Four of these carry an 8 mm plate, with its guide rails and a belt drive, above a machined deck.

- The gap from deck to plate is 47 mm, the same at all four.
- Deck and plate each have a round seat at every position, 14 mm in diameter and 3.5 mm deep, with a 15 mm mouth. These seats must fix the plate's place on the deck.
- An M6 screw comes from above on each axis, through the plate and into the deck's thread. It clamps with up to 5 kN.
- The drive pushes sideways with up to 44 N.
- The nearest edges of deck and plate are 20 mm from the axis.
- Water drops are possible.
- 80 a year.

Everything here is round and on one axis, so it is a turned part. I use 20 mm 6061 bar. A 3 mm spigot on each end enters the seats and locates the plate, which saves separate dowels. At 13.95 mm it has 0.05 mm of play, and it is shorter than the 3.5 mm seat, so the shoulders carry the load and set the height.

Between the seat's 15 mm mouth and the shoulder's chamfer at 19 mm there are 107 mm² of contact. Under 5 kN that is 47 MPa, safe for this alloy. The 6.6 mm bore passes the screw.

The length between the shoulders is 47 mm. It is the size to watch, because four unequal pillars would twist the plate. The second spigot is turned with the part held in a collet, which keeps the ends in line. Anodising protects it from drops.

The part in build123d (millimetres):

```python
"""Pillar."""

from build123d import *

Z = Vector(0, 0, 1)
LOW = (Align.CENTER, Align.CENTER, Align.MIN)


def grid(xs, ys, zs):
    xs, ys, zs = (v if isinstance(v, tuple) else (v,) for v in (xs, ys, zs))
    return [Vector(x, y, z) for x in xs for y in ys for z in zs]


CLEARANCE = {3: 3.4, 4: 4.5, 5: 5.5, 6: 6.6, 8: 9}
LEAD_IN = 0.5
DECK_Z, DECK_T = 718, 12
DECK_TOP = DECK_Z + DECK_T
TABLE_Z = 785
TABLE_T = 8
PILLAR_D = 20
PILLAR_H = TABLE_Z - TABLE_T - DECK_TOP
SPIGOT_D = 14
SPIGOT_L = 3
SPIGOT_PLAY = 0.05


def aim(point, way, across=None):
    """A place at point, with its z along way and its x along across."""
    return Plane(point, x_dir=across, z_dir=way).location


def rounds(points, way, d, length, mode=Mode.ADD):
    with Locations(*[aim(p, way) for p in points]):
        Cylinder(d / 2, length, align=LOW, mode=mode)


def disc(d, z, mode=Mode.ADD):
    rounds(grid(0, 0, z[0]), Z, d, z[1] - z[0], mode)


with BuildPart() as p:
    disc(PILLAR_D, (0, PILLAR_H))
    chamfer(p.edges().filter_by(GeomType.CIRCLE), LEAD_IN)
    disc(SPIGOT_D - SPIGOT_PLAY, (-SPIGOT_L, PILLAR_H + SPIGOT_L))
    rims = p.edges().sort_by(Axis.Z)
    chamfer([rims[0], rims[-1]], LEAD_IN)
    Hole(CLEARANCE[6] / 2)

result = p.part
```
